- Carries and spins a laser ranging head at 360 rpm; 100,000 a year.
- Datum: the spin axis and the lower face of its bearing, z = 0; mm.
- Bearing 20 × 32 × 7, inner ring fixed; the outer ring is glued in.
- Drive: round belt, 2 thick, in plane z 1.8, from a 10 mm pulley (belt centre) at 2,160 rpm, 46 away. Torque 0.003 N m.
- Ranging head: beam 8 above its foot and wanted at z 18. Screws at (±14, −9), under a plate 5.5 above the foot.
- Hood: 63 across, inside height 14.4, screws at (±24, 6) and (0, −25).
- Coil: 15 × 1.4, glued beneath, lower face at z 6.6; three wires go up through its middle.
- Light gate: slot 3 wide at radius 22.8, z 4 to 7; body from radius 19 to 26.6. It needs 15 marks, one different.
- Fixed base at z −1.5; surrounding opening of radius 33.

The beam height puts the table's upper face at z 10, and the coil puts its underside at z 8. So the disc is 2 mm thick.

The speeds ask for 6:1, so the belt runs on 60 mm. Its groove lies in a skirt that hangs from the disc to 1 mm above the base, level with the bearing, so belt pull hardly tips the table. The disc's 31.5 mm radius matches the hood and leaves 1.5 mm to the opening.

The bearing's seat is 32.06 mm, which leaves room for glue. The outer ring rests on six small pads, so the corner behind it can be rounded.

Fifteen teeth, 1.3 mm thick, run in the gate's 3 mm slot; one is half as wide and marks the heading. Bosses take the head's and hood's screws, and a 6 mm hole passes the wires.

All this in one piece suits injection moulding. PC-ABS is tough at the screws and holds its shape. Two slides form the belt groove.

CAD program (build123d, mm):

```python
"""Lidar turntable. Heights count from the robot's floor: the bearing's lower face, z = 0 in the brief, is at 65.5 here."""

import math
from build123d import *

WALL = 2
DRAFT = 0.6
CORNER, RIB_ROOT = WALL / 2, 0.7  # radii inside the corners of walls, and at the roots of ribs and small bosses
LEAD_IN = 0.35
BAND = 2.8  # the straight part of a moulded bearing seat
SMALL_PILOT = 1.75
SMALL_BOSS = 5
BELT_Z = 67.3
BELT_D = 2
TURNTABLE_D = 60
LIDAR_BEARING_Z = 65.5
TURNTABLE_Z = 75.5
ROTOR_R = 31.5
ROTOR_TOP = 91.5
HOOD_SCREWS = [(-24, 6), (24, 6), (0, -25)]
HEAD_SCREWS = [(-14, -9), (14, -9)]


def lean(height, draft=DRAFT):
    return abs(height) * math.tan(math.radians(draft))


def rect(x0, x1, y0, y1, r=0):
    with BuildSketch() as outline:
        with Locations(((x0 + x1) / 2, (y0 + y1) / 2)):
            RectangleRounded(abs(x1 - x0), abs(y1 - y0), r) if r else Rectangle(abs(x1 - x0), abs(y1 - y0))
    return outline.sketch


def discs(d, *centres):
    with BuildSketch() as outline:
        with Locations(*(centres or [(0, 0)])):
            Circle(d / 2)
    return outline.sketch


def poly(*corners):
    """A corner is (x, y), or (x, y, radius) if it is rounded."""
    with BuildSketch() as outline:
        Polygon(*[corner[:2] for corner in corners], align=None)
        for x, y, r in [corner for corner in corners if len(corner) == 3]:
            fillet(outline.vertices().sort_by_distance((x, y))[0], r)
    return outline.sketch


def widened(outline, by):
    with BuildSketch() as wider:
        add(outline)
        offset(amount=by, kind=Kind.INTERSECTION)
    return wider.sketch


def drawn(outline, z0, z1, draft=DRAFT, at=Plane.XY):
    """The outline at z0, extruded to z1 and narrowing by its draft; z runs square to the plane `at`."""
    solids = []
    for face in outline.faces():
        face, way = face if face.normal_at().Z > 0 else -face, (0, 0, abs(z1 - z0))
        solid = Solid.extrude_taper(face, way, draft) if draft else Solid.extrude(face, way)
        solids.append((solid if z1 > z0 else solid.mirror(Plane.XY)).moved(at.location * Pos(0, 0, z0)))
    return Part(solids)


def spun(*profile, centre=(0, 0), at=Plane.XY):
    """A profile of (radius, z), revolved about an upright axis."""
    return Solid.revolve(Plane.XZ * poly(*profile).face(), 360, Axis.Z).rotate(Axis.Z, -90).moved(at.location * Pos(*centre))


def lies_at(edge, z):
    return all(abs((edge @ t).Z - z) < 1e-3 for t in (0, 0.5, 1))


def sharp_edges(solid, hollow):
    """The edges at which its faces turn by more than 40 degrees: the hollow ones, or the others."""
    normals = {}
    for face in solid.faces():
        for edge in face.edges():
            normals.setdefault(edge, []).append(face.normal_at(edge @ 0.5))
    return [edge for edge, (a, *_, b) in ((edge, pair * 2) for edge, pair in normals.items())
            if a.get_angle(b) > 40 and solid.is_inside(edge @ 0.5 + (a - b) * 0.02) == hollow]


def blunt(body, z, r):
    """The body with its edges at height z rounded."""
    return Part([solid.fillet(r, [edge for edge in solid.edges() if lies_at(edge, z)]) for solid in body.solids()])


def rooted(outline, z0, z1, r=CORNER, draft=DRAFT, at=Plane.XY):
    """Walls or posts from a face at z0 to z1, with a fillet round their roots that runs out just under that face."""
    way, solids = math.copysign(1, z1 - z0), []
    root = z0 - way * 0.02
    for face in outline.faces():
        whole = (drawn(face, root, z1, draft) + drawn(widened(face, r + 0.1), root, z0 - way * 0.2, 0)).solid()
        solids.append(whole.fillet(r, [edge for edge in sharp_edges(whole, True) if lies_at(edge, root)]).moved(at.location))
    return Part(solids)


def pad(outline, z0, z1, draft=DRAFT, at=Plane.XY):
    add(drawn(outline, z0, z1, draft, at))


def pocket(outline, z0, z1, draft=DRAFT, at=Plane.XY):
    add(drawn(outline, z0, z1, draft, at), mode=Mode.SUBTRACT)


def remove(*solids):
    add(list(solids), mode=Mode.SUBTRACT)


def holes(d, centres, z0, z1, at=Plane.XY):
    pocket(discs(d, *centres), z0, z1, 0, at)


def bearing_seat(d, centre, mouth, floor):
    """A bore with a lead-in and draft, which fits in a straight band at its floor."""
    way, r = math.copysign(1, floor - mouth), d / 2
    flare = r + lean(abs(floor - mouth) - BAND, 1.2)
    remove(spun((0, mouth), (flare + LEAD_IN, mouth), (flare, mouth + way * LEAD_IN), (r, floor - way * BAND), (r, floor), (0, floor), centre=centre))


def pilots(d, centres, mouth, floor):
    """Drafted pilot holes, d across where the screw bites."""
    pocket(discs(d + 2 * lean(BAND), *centres), mouth, floor)


def bosses(d, pilot, centres, root, top, deep=None, r=0):
    """Screw bosses from root to top, d across at the top, with their pilot holes; r rounds their roots."""
    outline = discs(d + 2 * lean(top - root), *centres)
    add(rooted(outline, root, top, r) if r else drawn(outline, root, top))
    pilots(pilot, centres, top, top - math.copysign(deep or abs(top - root), top - root))


LIDAR_BEARING = (20, 32, 7)
BOND = 0.06
INDEX_R = 22.8
INDEX_TEETH = 15
BEARING_PADS = 6


def belt_groove():
    return Solid.make_torus(TURNTABLE_D / 2, BELT_D / 2 + 0.02, Plane.XY.offset(BELT_Z))


_, seat, width = LIDAR_BEARING
under, low, rim = TURNTABLE_Z - WALL, BELT_Z - 2.3, TURNTABLE_D / 2
with BuildPart() as table:
    add(spun((0, under), (rim - 2.5, under, CORNER), (rim - 2.3, low), (rim - 0.05, low), (rim + 0.15, under, CORNER), (ROTOR_R, under), (ROTOR_R, TURNTABLE_Z), (0, TURNTABLE_Z)))
    remove(belt_groove())
    add(rooted(discs(seat + 4.2), under, LIDAR_BEARING_Z))
    bearing_seat(seat + BOND, (0, 0), LIDAR_BEARING_Z, LIDAR_BEARING_Z + width)
    shoulder = LIDAR_BEARING_Z + width
    remove(blunt(drawn(discs(seat + BOND), shoulder, under, 0), under, RIB_ROOT))
    for k in range(BEARING_PADS):  # the outer ring lies on these
        pad(rect(seat / 2 - 1.5, seat / 2 + 1, -1, 1), under, shoulder, 0, Plane(Rot(0, 0, (k + 0.5) * 360 / BEARING_PADS)))
    for k in range(INDEX_TEETH):  # the light gate counts these; the short one marks the heading
        half = 2.4 if k else 1.2
        add(rooted(rect(INDEX_R - 0.65, INDEX_R + 0.65, -half, half), under, under - 3, RIB_ROOT, 0, Plane(Rot(0, 0, k * 360 / INDEX_TEETH))))
    holes(6, [(0, 0)], under, TURNTABLE_Z)
    bosses(SMALL_BOSS, SMALL_PILOT, HOOD_SCREWS, TURNTABLE_Z, ROTOR_TOP - 1.6, r=RIB_ROOT)
    bosses(SMALL_BOSS, SMALL_PILOT, HEAD_SCREWS, TURNTABLE_Z, TURNTABLE_Z + 5.5, r=RIB_ROOT)

result = table.part
```
